- Keeps rain out of the display's room in a mower's control console, which is screwed down on a flat plastic deck.
- Datum: x forward from the rear axle, y from the middle plane, mm.
- The console's rim runs round three sides: its outside lies at x 51.6 and y ±50.4, with rear corners of about 15 radius, and it is 2.8 wide.
- The fourth side is a partition, 1.8 wide, centred on x 142.5. Ahead of it the console is open to rain.
- Screw bosses inside, 8 across at (66, ±40.5) and (135, ±40.5), hold rim and partition 1.05 above the deck.
- The gasket must not show outside the rim.
- It has to stay in place while the console is lowered by hand.
- Sun on the housing, rain, hosing. 20,000 a year.

The gap is fixed at 1.05 mm by the bosses, so thickness sets the squeeze. Closed-cell EPDM foam of 1.5 mm, which soaks up no water and stands the sun, is pressed by 30%, enough to follow small waves in two moulded faces without lifting the console between its four screws.

The gasket is one closed ring with no joint, die cut from self-adhesive sheet. The adhesive holds it to the deck while the console comes down.

It is 3.3 mm wide. On the three sides under the rim its outer edge, at x 52.3 and y ±49.7, lies 0.7 mm inside the rim's outer face. With only 0.1 mm there an edge would show: the 4.2 mm screws can shift by 0.2 mm in the deck's 4.6 mm holes, and a foam ring laid by hand strays further. The screws leave 0.5 mm for the laying, so the ring is laid round a plate that is pinned in the deck's four screw holes. The three sides still cover 2 mm of the rim. The spare width lies inward, where it forgives a console that sits slightly off. Along the partition the same width covers the 1.8 mm edge with at least 0.7 mm on each side. The ring's inner edge passes clear of the screw bosses.

The part in build123d (millimetres):

```python
"""Console gasket."""

import math
from build123d import *

CONSOLE_X = (53, 197)
CONSOLE_HALF = 49
PARTITION_X = 142.5
FOAM_T = 1.5
RIM_INSET = 0.6  # moves the three sides under the rim in, so that no foam shows outside


def whole(half):
    """A plan from its left half."""
    return [*half, *[(p[0], -p[1], *p[2:]) for p in reversed(half) if p[1]]]


def outline(points, z=0, inset=0):
    """A closed level wire through corners (x, y, radius), set in by inset."""
    if sum(a[0] * b[1] - a[1] * b[0] for a, b in zip(points, [*points[1:], points[0]])) < 0:
        points = points[::-1]
    spots, corners = [Vector(p[0], p[1], z) for p in points], []
    for k, p in enumerate(spots):
        come, go = (p - spots[k - 1]).normalized(), (spots[(k + 1) % len(spots)] - p).normalized()
        turn = math.atan2(come.cross(go).Z, come.dot(go))
        inward = Vector(-come.Y - go.Y, come.X + go.X).normalized()
        tip, r = p + inward * (inset / math.cos(turn / 2)), (*points[k], 0)[2]
        r = r and max(r - math.copysign(1, turn) * inset, 0.6)
        leg = r * math.tan(abs(turn) / 2)
        corners.append((tip - come * leg, tip + inward * math.copysign(r / math.cos(turn / 2) - r, turn), tip + go * leg, r))
    edges = []
    for (a, m, b, r), ahead in zip(corners, [*corners[1:], corners[0]]):
        edges += [*([Edge.make_three_point_arc(a, m, b)] if r else []), Edge.make_line(b, ahead[0])]
    return Wire(edges)


def console_gasket_plan():
    """It seals the display's room, behind the partition."""
    half = CONSOLE_HALF - RIM_INSET
    return whole([(CONSOLE_X[0] + RIM_INSET, half, 14 - RIM_INSET), (PARTITION_X + 0.35, half, 3 - RIM_INSET)])


with BuildPart() as part:
    extrude(Face(outline(console_gasket_plan(), 0, -1.3), [outline(console_gasket_plan(), 0, 2)]), FOAM_T, dir=(0, 0, 1))

result = part.part
```
